Coolant mist must stay out of the joint between a motor's frame and its power connector's base. We need 12,000 seals a year for it.

The base's foot is 30.5 mm square. Inside it, two metal lands, 0.75 mm high, rest on the frame and fix the height of the joint. Each is 20 mm long and 5.2 mm wide, with its middle 8.7 mm either side of the centre. An earth terminal reaches 10.7 mm from the centre, lengthwise between the lands. Two M3 screws through the lands pull with 2.2 kN together, and at least half of that must stay on the lands for the earth contact.

The frame is flat there, except for two grooves parallel to the lands, 3.2 mm wide, centred 16 mm either side of the middle, with edges rounded to 0.5 mm. Oil may reach the joint.

The lands leave a gap of 0.75 mm. Sheet 1 mm thick is squeezed by 0.25 mm in it, a quarter of its height, which should exceed the scatter of sheet and casting. Nitrile stands the oil.

I take a soft grade, 50 Shore A. At roughly 3 MPa over 324 mm² it needs about 1 kN, so a little more than half of the screws' pull stays on the lands.

The shape is a plain frame, 30 mm square outside and 24 mm inside, cut on a steel-rule die. The opening clears the lands by 0.7 mm at their sides and the earth terminal by 1.3 mm.

The weak spot is the grooves. They undercut the outer edge of two sides, so those bear on about 1.9 of their 3 mm. The lands leave little room to move the strip inward.

CAD program (CadQuery, mm):

```python
"""Power base gasket."""

import cadquery as cq

flange = 30
base_r = 1.5
base_gasket_t = 1
base_gasket_w = 3

opening = flange - 2 * base_gasket_w
window = (
    cq.Workplane("XY")
    .rect(opening, opening)
    .extrude(base_gasket_t)
    .edges("|Z")
    .fillet(base_r)
)
gasket = (
    cq.Workplane("XY")
    .rect(flange, flange)
    .extrude(base_gasket_t)
    .edges("|Z")
    .fillet(base_r)
    .cut(window)
)

result = gasket
```
